- A stay lug is welded on top of a boom rail, at its tip. This part ties the lug's outer side to the rail's web, so that the stay's pull doesn't hang on the rail's thin top alone.
- Datum: the rail's top edge and free end, seen from the side.
- Rail: 80 mm high, 3 mm steel. Its web is flat from 6 to 74 mm below the top; the corners are round.
- Lug: its outer leg is flush with the web, 25 mm wide and 64 mm long. It starts 32 mm from the rail's end and leans 8° toward it.
- The stay pulls the lug toward the boom's root with 4.5 kN, 48 mm above the rail.
- An M10 screw passes through part and web into a cross bar, 17.5 mm from the end and 40 mm below the top.
- 120 are needed each year.

The rail's corner curves away just where the lug's 4 mm outer leg stands, so a weld there has little under it. A flat plate across both bridges the corner and leads the pull into the web.

The worst case is that the plate carries the lug's whole tilting moment, 4.5 kN × 48 mm = 216 N·m. At the rail's top it is 38 mm wide and 6 mm thick: 216 N·m / 1,444 mm³ = 150 MPa, well inside S355.

Below, it covers the web down to 74 mm, where the flat part ends. Above, it follows the lug's leaning leg to its top. One end is flush with the rail's end. An 11 mm hole clears the M10 screw, and the corners have 2 mm radii.

Everything lies in one plane, so it is laser-cut and needs no bending. The same piece serves both rails, turned over.

The model, in build123d:

```python
"""Lug plate. Laps the rail's web and the lug's outer leg; x and y count from the lug's foot."""

import math
from build123d import *

RADIUS_MAX = 2595
PLATE_T = 6
RAIL_H = 80
RAIL_ROOT = 10
RAIL_L = 2780
BAR_SIDE = 25
STAY_ANGLE = 8
LUG_X = 2758
LUG_LEG = 25
LUG_H = 64
LAP_W = 38
LAP_DOWN = 74
BUFFER_H = 20
CHEEK_HALF = 125
CROSS_SIDE = 20
TROLLEY_HALF = CHEEK_HALF + CROSS_SIDE
TIP_BAR_X = RADIUS_MAX + TROLLEY_HALF + BUFFER_H + BAR_SIDE / 2
STAY_SIN = math.sin(math.radians(STAY_ANGLE))
STAY_COS = math.cos(math.radians(STAY_ANGLE))

end, top = RAIL_ROOT + RAIL_L - LUG_X, LUG_H * STAY_COS
with BuildPart() as plate:
    with BuildSketch() as outline:
        Polygon((end - LAP_W, -LAP_DOWN), (end, -LAP_DOWN), (end, top - LUG_LEG * STAY_SIN), (LUG_H * STAY_SIN, top), (end - LAP_W, 0), align=None)
        fillet(outline.vertices(), 2)
        with Locations((TIP_BAR_X - LUG_X, -RAIL_H / 2)):
            Circle(11 / 2, mode=Mode.SUBTRACT)
    extrude(amount=PLATE_T)

result = plate.part
```
